- Purpose: closes the belt side of a robot's forearm against spatter, dust and knocks, and comes off for belt service.
- Datum: the forearm's flat side; x from the elbow axis, y up from the forearm's axis.
- Opening to cover, corners rounded to 20 mm: (288, 20) (410, 20) (480, −2) (550, −28) (605, −39) (656, −39) (679, −16) (679, 16) (656, 39) (590, 40) (490, 62) (402, 90) (326, 91) (288, 78).
- The flat runs on for about 12 mm round it, and about 32 mm at the elbow end.
- M4 threads, 8 mm deep in use, those on the opening's edge in round bosses of 14 mm, level with the flat: (277, 46) (360, 18) (446, 77) (500, −10) (574, 43) (566, −33).
- Pulleys of 32.4 mm at (369, 66) and (640, 0) stand 15.2 mm proud; the belt's runs lie 15 mm either side of the line between them.
- 120 a year.

The opening bends and widens along the arm, so a folded box would need many seams. A sand casting in A356 follows it in one piece, and 120 a year repay a pattern.

The room inside is 16.5 mm deep, which clears the pulleys by 1.3 mm. The roof above it is 4.5 mm thick, so the cover stands 21 mm high; toward the room's edges, where the outside rounds off, the roof thins to about 3.5 mm. Its rim is about 10 mm wide, inside the flat's 12. The inner walls lean by 4° so that the sand lets go.

Five of the screws fall on the opening's edge. Each gets a round boss that rises from the rim to the roof, clear of the belt's runs. The sixth sits in the solid elbow end. All heads are sunk to a seat 8 mm above the rim, so one M4 × 16 screw fits everywhere with 8 mm of thread.

The part is cast rim down. Only the rim is faced and the holes are sunk; then it is painted. The rim is faced to 16.5 mm from the room's roof over the pulleys, as a sand casting can stray by 1 mm or more and would use up most of their 1.3 mm.

The part in CadQuery (millimetres):

```python
"""Far cover."""

import math
import cadquery as cq

CLEAR = 4.5
SINK = 8  # counterbores
STOCK, DRAFT = 3, 1.5  # on castings
POCKET = [(288, 20), (410, 20), (480, -2), (550, -28), (605, -39), (656, -39), (679, -16), (679, 16), (656, 39), (590, 40), (490, 62), (402, 90), (326, 91), (288, 78)]  # under the covers
COVER_ROWS = [(x, y0, y1, -21 - STOCK, 21 + STOCK) for x, y0, y1 in [(256, 5, 90), (315, 7, 99), (350, 8, 102), (400, 7, 100), (440, 0, 90), (490, -17, 74), (550, -39, 59), (600, -48, 51), (634, -49, 49), (689, -49, 49)]]
START, END = 36, 49
ROOM, SEAT, BOSS = 16.5, 8, 7
COVER_SCREWS = [(277, 46), (360, 18), (446, 77), (500, -10), (574, 43), (566, -33)]


def section(x, y0, y1, z0, z1, slope, power=6):
    """The outline across X at x: y0 to y1 wide at height 0, z0 to z1 high. power: 2 an ellipse, 3 full, 6 nearly square. Both halves lean in from the middle by slope, the draft."""
    y, half, edges = (y0 + y1) / 2, (y1 - y0) / 2, []
    for high in (z1, z0):
        lean = min(slope * abs(high), 0.6 * half)
        turns = [k * math.pi / 400 for k in range(401)]
        rise = [abs(math.sin(t)) ** (2 / power) if 0 < k < 400 else 0 for k, t in enumerate(turns)]
        fine = [cq.Vector(x, y + (half - lean * r) * math.copysign(abs(math.cos(t)) ** (2 / power), math.cos(t)), high * r) for t, r in zip(turns, rise)]
        run = [0]
        for a, b in zip(fine, fine[1:]):
            run.append(run[-1] + (b - a).Length)
        points = [fine[0]]
        for k in range(1, 12):
            s = run[-1] * k / 12
            i = sum(r <= s for r in run) - 1
            points.append(fine[i] + (fine[i + 1] - fine[i]) * ((s - run[i]) / (run[i + 1] - run[i])))
        points.append(fine[-1])
        ways = [cq.Vector(0, -lean, way * high).normalized() * (run[-1] / 12) for way in (1, -1)]
        edges.append(cq.Edge.makeSpline(points, tangents=ways, parameters=list(range(13)), scale=False))
    return cq.Wire.assembleEdges(edges)


def rounded(row, depth):
    """Rows that close the end row over depth: a barrel about z, which narrows at its tip, for draft."""
    x, y0, y1, z0, z1 = row
    y, out = (y0 + y1) / 2, []
    for f in (0.12, 0.2, 0.3, 0.4, 0.5, 0.6, 0.7, 0.8, 0.87, 0.93, 0.97, 0.99, 1):
        fz = 1 - (1 - f) ** 4 * 1.3
        out.append((x + depth * (1 - math.sqrt(1 - f * f)), y + (y0 - y) * f, y + (y1 - y) * f, z0 * fz, z1 * fz))
    return out


def even(rows):
    """Rows at even steps, on curves that pass through the given ones and never overshoot them: a loft through uneven sections bulges."""
    steps = [math.hypot(b[0] - a[0], max(abs(v - u) for u, v in zip(a[1:], b[1:]))) for a, b in zip(rows, rows[1:])]
    rates = [[(v - u) / h for u, v in zip(a, b)] for a, b, h in zip(rows, rows[1:], steps)]
    slopes = [rates[0], *([2 * p * q / (p + q) if p * q > 0 else 0 for p, q in zip(a, b)] for a, b in zip(rates, rates[1:])), rates[-1]]
    out, count = [], min(max(round(sum(steps) / 15), 20), 40)
    for i in range(count):
        s, k = i * sum(steps) / (count - 1), 0
        while k < len(steps) - 1 and s > steps[k]:
            s, k = s - steps[k], k + 1
        t, h = s / steps[k], steps[k]
        out.append([(1 + 2 * t) * (1 - t) ** 2 * a + t * (1 - t) ** 2 * h * p + t * t * (3 - 2 * t) * b + t * t * (t - 1) * h * q for a, b, p, q in zip(rows[k], rows[k + 1], slopes[k], slopes[k + 1])])
    return out


def body(rows, start, end):
    """A smooth solid along X through rows (x, y0, y1, z0, z1), closed over the depths start and end inside the first and last x."""
    rows = even(rounded(rows[0], start) + rows[1:-1] + rounded(rows[-1], -end)[::-1])
    near = [(rows[max(k - 1, 0)], rows[min(k + 1, len(rows) - 1)]) for k in range(len(rows))]
    steep = [min(math.hypot(1, max(abs(b[1] - a[1]), abs(b[2] - a[2])) / (b[0] - a[0])), 4) for a, b in near]
    return cq.Solid.makeLoft([section(*r, math.tan(math.radians(DRAFT)) * s) for r, s in zip(rows, steep)])


# The cover lies on z = 0, the forearm's flat side; x runs from the elbow axis, y up from the forearm's axis.
trim = (
    cq.Workplane("XY", origin=(COVER_ROWS[0][0] + 252, 0, 0.5 - STOCK))
    .rect(500, 300)
    .extrude(40 + STOCK - 0.5, taper=2 * DRAFT)
)
cover = cq.Workplane(obj=body(COVER_ROWS, START, END)).translate((0, 0, -STOCK)).intersect(trim)

# The cover's hollow, from the rim inward, less the screws' bosses.
depth = ROOM + STOCK
boss = cq.Solid.makeCone(BOSS, BOSS + depth * math.tan(math.radians(4)), depth)
bosses = (
    cq.Workplane("XY", origin=(0, 0, -STOCK))
    .pushPoints(COVER_SCREWS[1:])
    .eachpoint(lambda loc: boss.moved(loc), True)
)
pocket = (
    cq.Workplane("XY", origin=(0, 0, -STOCK))
    .placeSketch(cq.Sketch().polygon(POCKET + POCKET[:1]).vertices().fillet(20))
    .extrude(depth, taper=4)
    .cut(bosses)
)

result = (
    cover.cut(pocket)
    .intersect(cq.Workplane("XY", origin=(460, 15, 0)).rect(520, 230).extrude(40))
    .cut(cq.Workplane("XY", origin=(0, 0, SEAT)).pushPoints(COVER_SCREWS).circle(SINK / 2).extrude(40 - SEAT))
    .cut(cq.Workplane("XY").pushPoints(COVER_SCREWS).circle(CLEAR / 2).extrude(SEAT))
)
```
